This half closes one 17.8 mm wide pole of a three-pole, 480 V breaker on a 35 mm hat rail; x runs forward from the rail's face, y up from its middle, z from the pole's mid-plane. The base matches it from x = −5.5 to 64 and y = ±45, with 4.4 mm spigots and 1.1 mm tongues, 5 to 6.5 mm long, and 2.2 mm rivets at (2.8, 35), (39.9, ±29), (51, −18.5), (3.8, −26.5) and (2.3, −32.5); 2 mm pins end at z = 7 at (48, 7) and (61, −11.5), the second carrying a 14 mm handle drum, 7.1 mm wide, that must stop at −47° and 38°. Snap-on barriers with hinged flaps cover both terminal ends, and a sprung slider, 10 mm wide, clamps the rail from below. A 1.6 mm trip coupler passes through the side wall to the next pole at (58.95, 10.85), and swings from there by −6.5° to 21° about the pin at (48, 7). A flag must show from y = 0 to 2.5, drivers and 25 mm² wires must reach terminals at y = ±36.5, a 10 kA arc must stay inside, and 300,000 are needed a year.

The cover has to close the pole, carry one end of both pins and stop the handle. I mould it in flame-retardant, glass-filled PA6, because it must insulate and hold many seats in one piece. Walls are 1.4 mm with 0.6° draft.

Wire mouths and driver holes are split on the mid-plane, so they form along the pull. Round the nose the wall reaches 3.7 mm past that plane. The 7.4 mm wide handle slot and the flag's window then lie wholly in this piece, and the slot's ends stop the lever. The drum has (7.4 − 7.1)/2 = 0.15 mm of play a side.

The bores in the pin bosses are blind and end at z = 7.1, which leaves 8.9 − 7.1 = 1.8 mm of plastic over each pin. Sockets 5.1 mm deep take the 5 mm spigots, and the tongues also have 0.15 mm to spare, so the case faces meet first. These laps lengthen the surface path through the joint.

CAD program (CadQuery, mm):

```python
"""Cover."""

from math import atan2, cos, degrees, radians, sin, tan
import cadquery as cq

PITCH = 17.8
WALL, DRAFT, PLAY = 1.4, 0.6, 0.1
SIDE = PITCH / 2
ROOM = SIDE - WALL
BACK, SHOULDER, FRONT = -5.5, 43, 64
END, NOSE = 45, 22.5
RAIL, LIP, REACH, HEEL = 17.7, 1.2, 2.3, 19.3  # foot for the hat rail 35 x 7.5, IEC 60715
# the outline is the union of convex parts, which overlap so that each can lean in by itself
ENDS = [[(BACK, HEEL), (SHOULDER, HEEL), (SHOULDER, END), (-2, END), (BACK, 29)],
        [(BACK, -END), (SHOULDER, -END), (SHOULDER, -HEEL), (BACK, -HEEL)],
        [(-LIP, RAIL), (30, RAIL), (30, 30), (-LIP, 30)],
        [(-LIP, -30), (30, -30), (30, -RAIL), (-LIP, -RAIL)]]
MIDDLE = [(0, -NOSE), (55, -NOSE), (60, -21.5), (60, 21.5), (55, NOSE), (0, NOSE)]
TIP = [(30, -22), (FRONT, -22), (FRONT, 22), (30, 22)]
SEAM = 3.7  # round the nose the cover reaches this far past the middle
RIVETS = [(2.8, 35), (39.9, 29), (51, -18.5), (39.9, -29), (3.8, -26.5), (2.3, -32.5)]
RIVET_SINK = 1.6
RIVET_BORE = 2.6
BOSS_R, SPIGOT_R, LAP = 3.2, 2.2, 5  # spigots and tongues reach across the seam for creepage
LAPS = {LAP: [(0.85, 1.95, -24, 21.25), (-4.6, 1.95, 20.15, 21.25),  # toward the rail
              (7, 8.1, -43.7, -39.1), (7, 12.6, -40.2, -39.1), (11.5, 12.6, -40.2, -28.9),  # between exhaust and line terminal
              (11.5, 21.9, -30, -28.9), (20.8, 21.9, -30, -23.3)],
        6.5: [(39.65, 40.75, -19, -1.3), (35, 40.75, -2.4, -1.3)]}  # between yoke and main spring
VENTS, VENT_W, VENT_HALF = (0.4, 4.15), 2.75, 5.6  # behind the barrier's rear rib, round two bends from the chute
WINDOW = (-0.1, 2.5, 1)  # lower edge, upper edge, left end
CHEEK_R, CHEEK_FROM, SHROUD_R, SEAL_ANGLES = 9.4, 5.8, 8.1, (24, -27)
DIMPLES = [((9.3, 12), 3.5), ((58.5, 12), 3.5), ((61.2, 19.2), 1.9)]
RELIEF = 0.25
SKIRT, GROOVE, TONGUE = 4.3, 2.4, 1
RUNNERS = [(0, 5), (39, SHOULDER + PLAY)]  # the tongues that run in the case's grooves
BARRIER_SLIDE = 6  # it is set on the end and pushed back, so that no groove passes the cage
TAB_GAP = 4.35
CATCH_AT = 38
CLIP = (41.3, 36.5, 39, 0.9)  # the flap's side lug: rear edge, from, to, depth of its notch
HINGE = cq.Vector(43.4, 43.8)
FLAP_T = 1.6
STUB_R = 0.85
FLAP_TIP, FLAP_TONGUE = -18.8, 3.65
SNAP_L = 4.4
KEEPER = HINGE + cq.Vector(-SNAP_L, FLAP_TIP - PLAY)  # the ledge that the flap's catch hooks behind
CATCH_POCKET = (37.2, SHOULDER - WALL, 24, 26.3)  # walled off from the pole's inside
SCREW_AT = 36.5
STRAP_LEG = 2.8
STRAP_T = 1.2
STRAP_W = 9
PINCH = 0.05
LIP_NECK, LIP_NECK_W = (25.9, 29.6), 6  # neck of the terminal strap's lip; the head beyond it hangs on ribs, which take the screwdriver's thrust
LOAD_LUGS = (13.5, 19.5)
LEG_LUGS = (14, 19.5)
HANDLE_AT, HANDLE_OFF, HANDLE_SWING = cq.Vector(61, -11.5), -47, 85
DRUM_R = 7
LEVER = [(5.5, 3.2), (9.2, 1.1)]
PIVOT = cq.Vector(48, 7)
PIN_D = 2
PIN_L = 14
LINK_ROOM = [(62.3, -1.6), (62.3, -6.4), (63.85, -6.4)]
CARRIER_SWING = 21
TRIP_Z = (3.7, 5.3)
TRIP_SWING = 6.5
COUPLER = cq.Vector(10.95, 3.85)
COUPLER_D = 1.6
SPRING_SEAT = cq.Vector(-5, -4.5)
SHIELD_Z = 3.6
SHIELD_PEGS = [(6.5, -3), (24.5, 7)]
ADJUSTER_AT = 23
PLUG_D, PLUG_L, KEY_HOLE = 2.6, 2.2, 1.9  # a cemented plug seals the calibration screw's hole
SLIDER_X = (-4, -LIP)
SLIDER_HALF = 5
WEDGE = [(-LIP, -15.9), (-0.65, -17.6), (-0.65, -18), (-LIP, -18.3)]  # on the rail slider; springs drive it under the rail's lip, which it clamps
MAIN_SPRING = dict(wire=0.6, outer=4.4, active_coils=11, free_length=18.5, fitted_length=13.5)  # 11 N open, 15.5 N closed
MAIN_SEAT = PIVOT + SPRING_SEAT - cq.Vector(0, MAIN_SPRING["fitted_length"])


def polar(radius, angle):
    return cq.Vector(radius * cos(radians(angle)), radius * sin(radians(angle)))


def block(x0, x1, y0, y1, z0, z1):
    return cq.Workplane(origin=(x0, y0, z0)).box(x1 - x0, y1 - y0, z1 - z0, centered=False)


def drafted(corners, z0, z1, inset=0):
    """A convex prism from z0 to z1, its sides leaning in by the draft."""
    base = cq.Workplane(origin=(0, 0, z0)).polyline(corners).close()
    if inset:
        base = base.offset2D(-inset)
    return base.extrude(z1 - z0, taper=DRAFT)


def fields(rectangles, z0, z1):
    """Drafted prisms on rectangles, which are given by their edges."""
    return cq.Workplane().newObject([
        drafted([(x0, y0), (x1, y0), (x1, y1), (x0, y1)], z0, z1).val() for x0, x1, y0, y1 in rectangles])


def posts(centres, radius, z0, z1, taper=0):
    """Round posts or holes from z0 to z1."""
    post = cq.Workplane(origin=(0, 0, z0)).circle(radius).extrude(z1 - z0, taper=taper).val()
    return cq.Workplane().pushPoints(centres).eachpoint(lambda place: post.moved(place))


def rounded_tip(height):
    """The front of the nose, with its rounded corners."""
    return (cq.Workplane(origin=((30 + FRONT) / 2, 0, 0))
            .sketch().rect(FRONT - 30, 44).vertices().fillet(0.6).finalize()
            .extrude(height, taper=DRAFT))


def barrier_seats():
    skirt, floor = END - SKIRT - PLAY, SIDE - 2 * TONGUE - PLAY
    seats = block(-PLAY, SHOULDER + 1, skirt, END, floor + TONGUE, SIDE)  # rebate, grooves and way in for the barrier
    for x0, x1 in RUNNERS:
        seats = seats.union(block(x0 - PLAY, x1 + BARRIER_SLIDE, skirt, END - GROOVE + PLAY, floor, SIDE))
        seats = seats.union(block(x0 + BARRIER_SLIDE - PLAY, x1 + BARRIER_SLIDE + PLAY, skirt, END, floor, SIDE))
    return (seats
            # the flap's stub and knuckle
            .union(block(HINGE.x - STUB_R - PLAY, SHOULDER, HINGE.y - STUB_R - PLAY, END, 0, SIDE))
            .union(block(HINGE.x - FLAP_T - 0.2, SHOULDER, HINGE.y - FLAP_T - 0.2, END, 0, TAB_GAP))
            .union(block(CATCH_AT - 0.2, CATCH_AT + 2.05, END - 0.55, END, 0, 2.8)))  # the barrier's barb


def half_outside():
    """The outer shape, from the middle plane up."""
    half = rounded_tip(SIDE)
    for part in [*ENDS, MIDDLE]:
        half = half.union(drafted(part, 0, SIDE))
    half = half.faces(">Z").edges().chamfer(0.2)
    # stepped cheek beside the handle
    half = half.union(posts([HANDLE_AT], CHEEK_R, CHEEK_FROM, SIDE, DRAFT))
    half = half.union(posts([HANDLE_AT], SHROUD_R, SEAM, CHEEK_FROM))
    for angle in SEAL_ANGLES:  # pockets for a locking clip
        pocket = (cq.Workplane(origin=((7.1 + 11) / 2, 0, SIDE - 0.75)).box(11 - 7.1, 3.4, 1.5)
                  .edges("|Z").fillet(1)
                  .rotate((0, 0, 0), (0, 0, 1), angle).translate(HANDLE_AT))
        half = half.cut(pocket)
    # fixed rail hook
    half = half.union(drafted([(-5, HEEL + 1), (-2.6, RAIL - REACH), (-1.6, RAIL - REACH),
                               (-LIP, RAIL - REACH + 0.5), (-LIP, HEEL + 1)], 0, SLIDER_HALF))
    half = half.cut(barrier_seats().mirror("XZ", union=True))
    for y0, y1 in ((NOSE - 0.5, 23.8), (27.6, 28.7)):
        rib = block(SHOULDER - 0.5, SHOULDER + 0.8, y0, y1, 4.2, SIDE - 0.4)
        half = half.union(rib.mirror("XZ", union=True))
    # shallow lands round the holes and along the nose
    half = half.cut(posts(RIVETS, 3.8, SIDE - RELIEF, SIDE))
    for centre, radius in DIMPLES:
        half = half.cut(posts([centre], radius + 1.2, SIDE - RELIEF, SIDE))
    land = (cq.Workplane(origin=(0, 0, SIDE - RELIEF))
            .polyline([(41.5, 29), (41.5, 21.2), (58, 21.2), (58, 7.6), (FRONT + 1, 7.6), (FRONT + 1, 29)]).close()
            .extrude(RELIEF))
    half = half.cut(land).cut(block(41.5, FRONT + 1, -24, -21.2, SIDE - RELIEF, SIDE))
    half = half.cut(posts(RIVETS, 2.25, SIDE - RIVET_SINK, SIDE))
    for centre, radius in DIMPLES:
        half = half.cut(posts([centre], radius, SIDE - 1, SIDE))
    return half


TERMINAL_RIBS = {0: [(12.2, 13.5, 29.6, 40.6), (12.2, 22.8, 29.6, 30.9), (24.2, SHOULDER, 29.6, 30.9), (39.9, SHOULDER, 29.6, END),  # cage
                     (7.7, 12.9, 39.8, 41.1), (7.7, 8.9, 39.8, END),  # its apron
                     (36, SHOULDER, 22.8, 24), (36, 37.2, 22.8, 30), (KEEPER.x, SHOULDER, 23, KEEPER.y)],  # the flap's catch
                 LIP_NECK_W / 2 + PLAY: [(LIP_NECK[1] - 1.4, LIP_NECK[1], 41.9, END)],
                 STRAP_W / 2 + PLAY: [(22.5, 24.5, 29.6, 30.9)],
                 5.7: [(-2.5, 12.4, 39.4, END), (37.7, SHOULDER, 39.4, END)],  # behind the barrier's grooves
                 6.95: [(13, 41, 33, 34.2), (12, 41, 39.4, END)]}
RIBS = {0: [(12.8, 20, 26.4, 27.6), (12.8, 20, 29, 30), (BACK, -2.5, 20, 28),  # load strap, plug
            (21.5, 22.8, -30, -22.1), (30, 36.6, -23.8, -22.6), (20.5, 24, 12.2, 13.3),  # vent wall, tube, the arm's rebound
            (40, 47, MAIN_SEAT.y - 1.2, MAIN_SEAT.y), (45.9, 47, MAIN_SEAT.y - 1, -6),  # main spring
            (-1, 0.3, -END, -18.5), (0, 1.4, -26, -18.5), (0, 3.5, -33, -25),  # slider
            (48.5, 53.5, -NOSE, -19), (40, SHOULDER, 26.2, 30), (40, SHOULDER, -30, -26.2)],  # webs of the rivet bosses
        2.35: [(42.4, 43.6, MAIN_SEAT.y - 1, -4)],
        3.3: [(36.3, 40, -18.8, -17.7), (26.4, 27.6, -3.5, -2.1), (31.9, 33.1, -23, -19)],
        5.15: [(38.4, 40, -18, -2), *[(x - 2.5, x + 2.5, y - 0.4, y + 0.4) for x, y in SHIELD_PEGS],
               # the load strap's lugs are pressed in between these: one pair takes the terminal's loads, the other holds the thermal trip
               *[(x, x + 1.6, 26.4, 30) for x in (LOAD_LUGS[0] + PINCH - 1.6, LOAD_LUGS[1] - PINCH)],
               *[(1, 5.2, y, y + 1.2) for y in (LEG_LUGS[0] + PINCH - 1.2, LEG_LUGS[1] - PINCH)],
               (1, STRAP_LEG - STRAP_T / 2, LEG_LUGS[0] - 1, LEG_LUGS[1] + 1),
               (STRAP_LEG + STRAP_T / 2, 5.2, LEG_LUGS[0] - 1, LEG_LUGS[1] + 1)],
        6.3: [(0, 25.4, -23.4, -22.1), (0, 6, -26, -23), (24.2, 25.4, -30, -22.1), (0, 21.5, -8.9, -7.7),  # chute, line strap
              (24.2, 25.4, -16.8, -8.2), (23, 25.4, -9.4, -8.2), (23, 25.4, -16.8, -15.6)]}  # fixed contact


def half_room():
    """The hollow of the case, less the bosses and ribs that stand in it."""
    room = posts([HANDLE_AT], 6.3, 0, ROOM, DRAFT)
    for part in [*ENDS, MIDDLE, TIP]:
        room = room.union(drafted(part, 0, ROOM, inset=WALL))
    for centre, radius in DIMPLES:
        room = room.cut(posts([centre], radius + 0.9, ROOM - 0.5, ROOM))
    room = room.cut(posts(SHIELD_PEGS, 1, SHIELD_Z + 0.2, ROOM))
    room = room.cut(posts(RIVETS, BOSS_R, ROOM, 0, DRAFT))
    for depth in sorted({*RIBS, *TERMINAL_RIBS}):
        ribs = list(RIBS.get(depth, []))
        for x0, x1, y0, y1 in TERMINAL_RIBS.get(depth, []):
            ribs += [(x0, x1, y0, y1), (max(x0, 0), x1, -y1, -y0)]
        room = room.cut(fields(ribs, ROOM, depth))
    return room


def half_case():
    # for the wire; a 12 mm finger stays clear of the strap
    mouth = (cq.Workplane(origin=((15.6 + 29.5) / 2, END - (WALL + 0.1) / 2, 0))
             .box(29.5 - 15.6, WALL + 0.1, 8).edges("|Y").fillet(2))
    # for the screwdriver
    mouth = mouth.union(cq.Workplane("YZ", origin=(SHOULDER, SCREW_AT, 0)).circle(3.5).extrude(3.5, both=True))
    # the flap's catch gives way toward the rivet's boss
    mouth = mouth.union(fields([(*CATCH_POCKET[:2], KEEPER.y + PLAY, CATCH_POCKET[3])], 0, ROOM - 1))

    vents = fields([(x, x + VENT_W, -END - 1, 2 - END) for x in VENTS], 0, VENT_HALF)
    # the way of the rail slider
    slideway = fields([(SLIDER_X[0] - PLAY, front + 0.15, y - 2, y + 2)
                       for y, front in ((-END, SLIDER_X[1]), (-HEEL, WEDGE[1][0]))], 0, SLIDER_HALF + PLAY)
    # for calibration
    adjuster = cq.Workplane("YZ", origin=(BACK, ADJUSTER_AT, 0))
    plug = adjuster.circle((PLUG_D + PLAY) / 2).extrude(PLUG_L, both=True)
    key = cq.Workplane("YZ", origin=(BACK, ADJUSTER_AT, 0)).circle(KEY_HOLE / 2).extrude(5, both=True)
    # for a sealing wire
    seals = posts([HANDLE_AT + polar(7.9, angle) for angle in SEAL_ANGLES], 0.6, 0, SIDE)
    return (half_outside().cut(half_room())
            .cut(mouth.mirror("XZ", union=True))
            .cut(vents).cut(slideway).cut(plug).cut(key).cut(seals))


def nose_wall():
    """The wall round the nose, between the middle plane and the seam."""
    wall = rounded_tip(-SEAM).union(drafted(MIDDLE, 0, -SEAM))
    for part in (MIDDLE, TIP):
        wall = wall.cut(drafted(part, -SEAM, 0, inset=WALL - SEAM * tan(radians(DRAFT))))
    wall = wall.union(posts([RIVETS[2]], BOSS_R - PLAY, 0, -SEAM, DRAFT))
    return wall.intersect(fields([(SHOULDER + 1, FRONT + 1, -END, END)], 0, -SEAM))


def with_pin_bosses(half):
    for centre, top in ((PIVOT, TRIP_Z[1] + PLAY), (HANDLE_AT, SEAM)):
        half = half.union(posts([centre], 1.95, ROOM, top, DRAFT))
        half = half.cut(posts([centre], PIN_D / 2 + 0.02, top, PIN_L / 2 + PLAY))
    return half


def with_flap_seats(half):
    """Cuts the notch for one flap's side lug, and the slot for the other's catch."""
    near, far = CATCH_POCKET[2:]
    notch = block(CLIP[0] - PLAY, SHOULDER, -CLIP[2] - PLAY, 0.6 - CLIP[1], SIDE - CLIP[3], SIDE)
    slot = drafted([(KEEPER.x - 0.5, KEEPER.y + PLAY), (SHOULDER + 0.5, near), (SHOULDER + 0.5, far),
                    (KEEPER.x - 0.5, far)], 0, FLAP_TONGUE + PLAY)
    return half.cut(notch).cut(slot)


RIVET_LEVELS = {0: RIVETS[:2] + RIVETS[3:], -SEAM: RIVETS[2:3]}  # where base and cover meet round the rivets


def coupler_slot():
    angle = degrees(atan2(COUPLER.y, COUPLER.x))
    start, end = angle - TRIP_SWING, angle + CARRIER_SWING
    middle = (start + end) / 2
    swing, radius = COUPLER.Length, COUPLER_D / 2 + 0.2
    first = polar(swing + radius, start)
    return (cq.Workplane(origin=PIVOT.toTuple())
            .moveTo(first.x, first.y)
            .threePointArc(polar(swing + radius, middle), polar(swing + radius, end))
            .threePointArc(polar(swing, end) + polar(radius, end + 90), polar(swing - radius, end))
            .threePointArc(polar(swing - radius, middle), polar(swing - radius, start))
            .threePointArc(polar(swing, start) + polar(radius, start - 90), first)
            .close().extrude(SIDE, both=True))


half = with_flap_seats(with_pin_bosses(half_case()))
cover = half.union(nose_wall())

# lips above and below the handle
lips = posts([HANDLE_AT], SHROUD_R, SEAM, -SEAM, DRAFT)
cover = cover.union(lips.intersect(block(FRONT - 1, FRONT + SHROUD_R, -NOSE, NOSE, -SEAM, SEAM)))

# slot, whose ends stop the handle
handle_on = HANDLE_OFF + HANDLE_SWING
on = [HANDLE_AT + polar(x, handle_on) + polar(y + 0.05, handle_on + 90) for x, y in LEVER]
off = [HANDLE_AT + polar(x, HANDLE_OFF) + polar(y + 0.05, HANDLE_OFF - 90) for x, y in LEVER]
tip = HANDLE_AT + polar(2 * CHEEK_R, HANDLE_OFF + HANDLE_SWING / 2)
cover = cover.cut(posts([HANDLE_AT], DRUM_R + 0.25, -SEAM, SEAM, DRAFT))
cover = cover.cut(drafted([*off, tip, *reversed(on)], -SEAM, SEAM))

cover = cover.cut(fields([(FRONT - 2, FRONT + 1, *WINDOW[:2])], -SEAM, WINDOW[2]))  # window for the flag
cover = cover.cut(drafted(LINK_ROOM, -SEAM, ROOM))  # room for the link's swing
for z, centres in RIVET_LEVELS.items():
    cover = cover.cut(posts(centres, SPIGOT_R + PLAY, z, z + LAP + PLAY, DRAFT))
cover = cover.cut(posts(RIVETS, RIVET_BORE / 2, -SEAM, SIDE, DRAFT))
for reach, grooves in LAPS.items():
    cover = cover.cut(fields(grooves, 0, reach + 0.15))
cover = cover.cut(coupler_slot())

result = cover
```
